The body of our exercise bike is open on top, and you're designing the lid. Datum: the floor under the crank axis, x to the rear, z up.

The lid meets the side covers along a curve through (-120, 423), (0, 472), (100, 505), (260, 528) and (330, 526). Behind x = 312 it meets the rear cover instead. Along this curve the body is about 141 mm wide at x = -120, 144 from x = 0 to 100 and 156 behind. The side covers carry pegs of 5 mm diameter at (-115, 406) and (240, 508), with slanted tips that reach y = ±43.4 at their lower side, and shoulders at ±46.3.

A flat oval seat tube, 100 x 50 mm, leans 15 degrees back through the lid and ends at (179, 638). The lid comes down over it. A soft collar, 160 x 81 mm, will hide the opening. A belt pulley, 266 mm across with its belt, turns at (0, 320) between y = 30 and 59.

It carries no rider load. Sweat, frequent wiping, removal for service. 3,000 a year.

Service staff must get this lid off, so it clips on. Lifting alone won't free it, because the pegs stand square in their eyes: the side covers' edges must first be eased 3 mm outward at the pegs. It is an ABS moulding with a 3 mm wall, and its lower edge follows the curve of the side and rear covers with a 0.5 mm gap. In front it is 141 mm wide at x = -120, like the side covers, and 142 at x = 0, where they measure 144. It lies about 1 mm a side inside their faces there, well within their 3 mm wall. An edge of 125 and 134 mm would leave a slot of up to 5 mm on each side, which lets sweat in. The rear corners begin to round at about x = 314, where the rear cover's do. If they began at 338, they would stand about 4 mm proud of it, from x = 355 to 405.

Four blades hang inside, one for each peg. Each is 16 mm wide and 2 mm thick near its tip, and has a 5.7 mm eye. To pass a peg, the shorter front ones bend 2.6 mm over about 70 mm. At 2.7 mm mean thickness the strain is 1.5 x 2.7 x 2.6 / 70² = 0.21 %, which ABS takes many times. With a square end, the right front blade's lower corner would reach 2 mm into the belt's path. Both front blades are therefore cut back to clear the belt by 3 mm, which leaves 5 mm of plastic between the cut and the eye.

The mould opens along a line leaning 15 degrees forward, and the lid goes home the same way. That is 30 degrees off the seat tube, so the last 15 mm of travel shifts it 7.5 mm along the tube's long side. The opening is therefore 128 x 53 mm, well under the collar. Slides form the eyes.

CAD program (FreeCAD, mm):

```python
"""Top cover. It is drawn in its place on the bike, then turned 15 degrees about the datum's y axis, so that the result's z is the mould's draw."""

import math
import FreeCAD as App
import Part
from FreeCAD import Vector

Y = Vector(0, 1, 0)
Z = Vector(0, 0, 1)
SIDES = (1, -1)  # right, left
WALL = 3  # moulded covers
SEAM = 0.5  # gap between covers
TOP_SEAM = [(-230, 406), (-120, 423), (0, 472), (100, 505), (190, 524), (260, 528), (330, 526), (470, 521)]
ROOF = [(-230, 440), (65, 596), (420, 625)]
TOP_ROWS = [[(-173, 0, 395), (-170, 68, 395), (-125, 71, 400), (70, 70.5, 470), (326, 79, 505), (436, 77, 505), (441, 0, 505)],
            [(-179, 0, 439), (-176, 67, 439), (-125, 70, 450), (70, 69, 560), (280, 77, 577), (378, 75, 596), (383, 0, 597)],
            [(-159, 0, 494), (-156, 32, 494), (-130, 32, 502), (70, 39, 612), (280, 48, 630), (325, 45, 645), (330, 0, 646)]]
TOP_CLIPS = [(-115, 406), (240, 508)]
CLIP_Y = 45
AXLE_Z, PULLEY_Y, BELT_D, BELT_GAP = 320, 59, 266, 3  # the belt pulley's axis, outer face and size over the belt, and the blades' distance from it


def tilt(degrees, at=(0, 0, 0)):
    return App.Placement(Vector(*at), App.Rotation(Y, degrees))


TOP, COLLAR = tilt(-15), tilt(-12, (162, 0, 582))  # the top cover's draw, and the roof at the seat tube
DRAW = TOP.multVec(Z)


def both(half):
    """The corners of a symmetric outline from those at +y."""
    return [*half, *((x, -y, *rest) for x, y, *rest in half[::-1] if y)]


def blended(points, sizes):
    """Control points of a polygon whose corners are rounded from so far before each."""
    out = []
    for k, (p, size) in enumerate(zip(points, sizes)):
        ends = [p + (points[j] - p) * min(size / (points[j] - p).Length, 0.98 * size / (size + sizes[j])) for j in (k - 1, (k + 1) % len(points)) if size]
        out += [ends[0], p, ends[1]] if size else [p]
    return out


def spans(sizes):
    """Which control points make each rounding, and the straight run after it."""
    out, k = [], 0
    for size in sizes:
        out += [(k, k + 1, k + 2), (k + 2, k + 3)] if size else [(k, k + 1)]
        k = out[-1][-1]
    return out


def bezier(points):
    curve = Part.BezierCurve()
    curve.setPoles(points)
    return curve.toShape()


def patch(net):
    """The face of a net of two or three control points each way."""
    u, v = len(net), len(net[0])
    surface = Part.BSplineSurface()
    surface.buildFromPolesMultsKnots(net, [u, u], [v, v], [0.0, 1.0], [0.0, 1.0], False, False, u - 1, v - 1)
    return surface.toShape()


def skin(rows, corners, edges, inset=0):
    """A loft through rows of corners, flat at both ends. corners: the rounding of each corner; edges: that of each inner row.
    With inset: the room inside a wall of that thickness, which runs out through the first row."""
    edges = [0, *edges, 0]
    net = [blended([Vector(*p) for p in row], corners) for row in rows]
    net = list(zip(*(blended(column, edges) for column in zip(*net))))
    n, last = len(net[0]), len(net) - 1

    def area(row):
        return sum((row[i - 1].cross(row[i]) for i in range(n)), Vector())

    turn = math.copysign(1, sum((area(a) + area(b)).dot(sum(b, Vector()) - sum(a, Vector())) for a, b in zip(net, net[1:])))

    def moved(j, i):
        p, step = net[j][i], Vector()
        walls = [((net[j][(i + a) % n] - p).cross(net[j + b][i] - p).normalize() * (-a * b * turn), inset) for a in SIDES for b in SIDES if 0 <= j + b <= last]
        if j in (0, last):
            walls.append((area(net[j]).normalize() * (-turn if j else turn), inset if j else -1))
        for normal, depth in walls * 6:
            step = step + normal * (depth - step.dot(normal))
        return p + step

    if inset:
        net = [[moved(j, i) for i in range(n)] for j in range(last + 1)]
    sides = [patch([[net[j][i % n] for i in span] for j in run]) for run in spans(edges)[:-1] for span in spans(corners)]
    caps = [Part.Face(Part.Wire([bezier([row[i % n] for i in span]) for span in spans(corners)])) for row in (net[0], net[-1])]
    return Part.Solid(Part.Shell(sides + caps))


def extruded(curve, corners):
    """The outline of a curve and the corners that close it, extruded 400 to each side."""
    face = Part.Face(Part.Wire([curve, *Part.makePolygon(corners).Edges]))
    return face.extrude(Y * 400).fuse(face.extrude(Y * -400))


def under_top_seam(shift=0):
    """All that lies below the seam, moved up by shift."""
    points = [Vector(x, 0, z + shift) for x, z in TOP_SEAM]
    curve = Part.BSplineCurve()
    curve.interpolate(points)
    return extruded(curve.toShape(), [points[-1], Vector(700, 0, 520), Vector(700, 0, 100), Vector(-400, 0, 100), points[0]])


def clip_blade(at, along, side):
    """A springy blade whose eye snaps over a shroud's peg."""
    rows = [[(x, y, z) for x, y in ((-w, a), (w, a), (w, b), (-w, b))] for w, a, b, z in ((8, -0.9, 0.1, -10), (8.2, -1, 1, -5), (9.5, -2.2, 2.2, 130))]
    blade = skin(rows, [0] * 4, [0])
    out = Y * side
    blade.Placement = App.Placement(Vector(at[0], side * CLIP_Y, at[1]), App.Rotation(out.cross(along), out, along, "ZXY"))
    return blade


def clip_eye(at, along, side):
    start = Vector(at[0], side * (CLIP_Y - 3), at[1]) + along * 0.35
    return Part.makeCone(5.7 / 2, 7.7 / 2, 100, start, Y * side)  # 0.7 wider than the peg that it hangs on


def roof(inset):
    points = [Vector(x, 0, z - inset) for x, z in ROOF]
    return extruded(bezier(points), [points[-1], Vector(600, 0, points[-1].z), Vector(600, 0, 200), Vector(-230, 0, 200), points[0]])


def top_hull(inset):
    rows = [both(r) for r in TOP_ROWS]
    rows = [[(x, y, 350) for x, y, _ in rows[0]], *rows, [(x, y, 700) for x, y, _ in rows[-1]]]
    hull = skin(rows, [0, 70, 0, 200, 0, 110, 0, 110, 0, 200, 0, 70], [0, 4, 0], inset)
    return hull.common(roof(inset))


def slot(length, width, height):
    """An upright slot, centred on the origin."""
    r, a, z = width / 2, (length - width) / 2, -height / 2
    outline = [
        Part.LineSegment(Vector(-a, -r, z), Vector(a, -r, z)),
        Part.Arc(Vector(a, -r, z), Vector(a + r, 0, z), Vector(a, r, z)),
        Part.LineSegment(Vector(a, r, z), Vector(-a, r, z)),
        Part.Arc(Vector(-a, r, z), Vector(-a - r, 0, z), Vector(-a, -r, z)),
    ]
    return Part.Face(Part.Wire([c.toShape() for c in outline])).extrude(Z * height)


cover = top_hull(0).cut(top_hull(WALL)).cut(under_top_seam(SEAM))

mid_wall = top_hull(WALL / 2)
for at in TOP_CLIPS:
    for s in SIDES:
        cover = cover.fuse(clip_blade(at, DRAW, s).common(mid_wall))
for at in TOP_CLIPS:
    for s in SIDES:
        cover = cover.cut(clip_eye(at, DRAW, s))

# the front blades' lower corners stay clear of the belt
cover = cover.cut(Part.makeCylinder(BELT_D / 2 + BELT_GAP, 2 * PULLEY_Y, Vector(0, -PULLEY_Y, AXLE_Z), Y))

collar = slot(128, 53, 40)
collar.Placement = COLLAR * tilt(-3, (6, 0, 0))
cover = cover.cut(collar)

result = cover.rotated(Vector(0, 0, 0), Y, 15)
Part.show(result)
```
